- Holds two bulkhead couplings on a robot's wrist, where the gripper's air hose and data lines plug in.
- It lies on the flat foot of a bent steel bracket, under the same two M10 screws. Datum: the first screw, at (0, 0); the second is at (30, 28) mm.
- The bracket's upright and its bend rise through the plate's level from x −20 to 94 and y −44 to −26.
- Couplings, both M20: air at (159, −64), data at (118, −69). Their hexagons are 27 mm across flats.
- A snagged line may pull with 150 N, square to the plate.
- Dusty air; the couplings are plugged by hand.
- 500 a year.

The screws lie behind the bracket's upright and the couplings in front of it, so the plate has to go round. Its outline passes 4 mm clear of the bend and of the upright's end, and about 2 mm clear at the rounded corner between them, then turns forward. It measures 195 x 133 mm overall.

Each coupling's centre is at least 20 mm from an edge. A 27 mm hexagon is 31 mm across its corners, so it seats fully. The holes are 20.5 mm for the couplings and 11 mm for the screws.

The narrowest place, beside the inner corner, is about 40 mm wide. In 4 mm S235, a pull of 150 N acting 73 mm away bends it with about 100 MPa. Across the two screw holes, 155 mm away, it is about 140 MPa, still well under the yield stress of 235. All corners have 8 mm radii, which also eases the stress at the inner one.

The plate is flat, so laser cutting finishes its shape. It is tumbled, because hands work round it, and zinc plated.

The model, in CadQuery:

```python
"""Coupling plate. It lies on the foot of the bracket (here MAST), under the same screws, and reaches round the upright.
The first screw, the brief's datum, is at (338, -81) here; the plate's underside is at z = 0."""

import cadquery as cq

CLEAR = {3: 3.4, 4: 4.5, 5: 5.5, 6: 6.6, 8: 9, 10: 11, 12: 13.5, 16: 17.5, 20: 22, 24: 26}
MAST_Y = -125
AIR_COUPLING = (497, -145)
BUS_COUPLING = (456, -150)
COUPLING_PLATE = [(322, -103), (436, -103), (436, -170), (517, -170), (517, -125), (424, -37), (322, -37)]
COVER_T = 4

MAST_SCREWS = [(338, MAST_Y + 44), (368, MAST_Y + 72)]

plate = (
    cq.Workplane("XY")
    .polyline(COUPLING_PLATE)
    .close()
    .extrude(COVER_T)
    .edges("|Z")
    .fillet(8)
    .faces(">Z")
    .workplane(origin=(0, 0, COVER_T))
    .pushPoints(MAST_SCREWS)
    .hole(CLEAR[10])
    .faces(">Z")
    .workplane(origin=(0, 0, COVER_T))
    .pushPoints([AIR_COUPLING, BUS_COUPLING])
    .hole(20.5)
)

result = plate
```
